- Joins the piston of an air cylinder to the yoke that carries the tool. Lengths in mm from the rod's front end.
- Yoke: takes the first 2.5 in a recess 8.1 across with two flats 7.3 apart. An M5 screw comes through it and reaches 8.5 into the rod.
- Rod seal and bush: for an 8 mm rod. With the rod retracted, the seal's first lip is at 8.3; the stroke is 80. The seal goes on from the piston end.
- Piston: bore 5.1, length 13.4, front face at 98.9, held by an M5 nut 4.7 high. Behind it the cylinder's floor is at 119.1.
- Up to 1.1 kN at the end stops, either way; 0.8 m/s.
- The rod must be held from turning while either end is tightened.
- 3,000 a year; air may carry moisture.

Moist air and a sliding seal call for a smooth surface that doesn't rust, so the rod is 303 stainless, turned at both ends, then ground to 7.96 and polished.

The piston end steps down at 98.9 to a stud 18.2 long. Its first part is 5.06 across and centres the piston's 5.1 bore; the last 7 carry M5 thread for the nut. The stud ends at 117.1, 2 clear of the floor. An outward stop pulls on this thread: 1,100 / 14.2 mm² = 77 MPa, besides the nut's preload.

At the shoulder a 30° cone takes 0.3 off the radius, so the seal slides on without being cut.

The front end has two flats, 7 apart and 7.5 long. The first 2.5 lock in the yoke, and the next 5 stay free for a thin spanner. They end 0.8 before the seal's lip, so the seal never runs on an edge. The M5 hole has 11 of thread for the screw's 8.5.

The part in CadQuery (millimetres):

```python
"""Piston rod."""

import math
import cadquery as cq

STROKE = 80
M5 = 5
M5_CORE = 4.2
M5_CLEAR = 5.5
POINT = 140  # drill points
LEAD = 0.3  # lead-ins, on the radius
LEAD_ANGLE = 30  # from the axis, wherever a seal or a bush goes in
FIT = 0.04  # comes off a shaft that slides in a reamed or bored hole
YOKE_GAP = 2
ROD_RECESS = 2.5
ROD_D = 8
ROD_THREAD, ROD_DRILL = 11, 13  # M5 in each rod's front end
FLATS_AF, FLATS_L = 7, 7.5  # 5 of them stand clear of the yoke, for a spanner 4 thick
STUD_L, STUD_THREAD, STUD_CHAMFER = 18.2, 7, 0.5  # carries the piston and its nut, and ends 2 short of the rear cover's floor
PISTON_BORE = 5.1
CLIP_T = 1
CLIP_EDGE = 1.2
COVER_LIP = 2.3
ROD_SEAL_ROOM = 3
ROD_BUSH_L = 4
PAD_T = 1.5
SPIGOT_L = 1.4
ROD_Y = -YOKE_GAP - ROD_RECESS
COVER_IN = CLIP_EDGE + CLIP_T  # from each end of the housing to its cover
ROD_BUSH_AT = COVER_LIP + ROD_SEAL_ROOM
FRONT_CUSHION_AT = ROD_BUSH_AT + ROD_BUSH_L
CUSHION_T = SPIGOT_L + PAD_T
PISTON_Y = COVER_IN + FRONT_CUSHION_AT + CUSHION_T + STROKE  # its front face, retracted
ROD_L = PISTON_Y - ROD_Y  # to the piston's shoulder


def lead_length(rise=LEAD):
    return rise / math.tan(math.radians(LEAD_ANGLE))


def point_length(d):
    return d / 2 / math.tan(math.radians(POINT / 2))


def turned(*corners):
    """A solid about z, from the (diameter, z) corners of its half section."""
    return (
        cq.Workplane("XZ")
        .polyline([(d / 2, z) for d, z in corners])
        .close()
        .revolve(360, (0, 0, 0), (0, 1, 0))
    )


def tapped(thread, depth, mouth=M5_CLEAR):
    """A blind M5 hole above z = 0, with the drill's point and a 45 degree chamfer at its mouth."""
    return turned(
        (0, 0),
        (mouth, 0),
        (M5, (mouth - M5) / 2),
        (M5, thread),
        (M5_CORE, thread),
        (M5_CORE, depth),
        (0, depth + point_length(M5_CORE)),
    )


def flats(af, d, length):
    """What two flats take off a rod's end at z = 0."""
    return cq.Workplane("XY").rarray(af + d, 1, 2, 1).box(d, d, length, centered=(True, True, False))


d = ROD_D - FIT
stud_d = PISTON_BORE - FIT
rod = turned(
    (0, 0),
    (d - 2 * LEAD, 0),
    (d, LEAD),
    (d, ROD_L - lead_length()),
    (d - 2 * LEAD, ROD_L),  # the cone leads it through the rod seal
    (stud_d, ROD_L),
    (stud_d, ROD_L + STUD_L - STUD_THREAD),
    (M5, ROD_L + STUD_L - STUD_THREAD),
    (M5, ROD_L + STUD_L - STUD_CHAMFER),
    (M5 - 2 * STUD_CHAMFER, ROD_L + STUD_L),
    (0, ROD_L + STUD_L),
)

result = rod.cut(flats(FLATS_AF, ROD_D, FLATS_L)).cut(tapped(ROD_THREAD, ROD_DRILL))
```
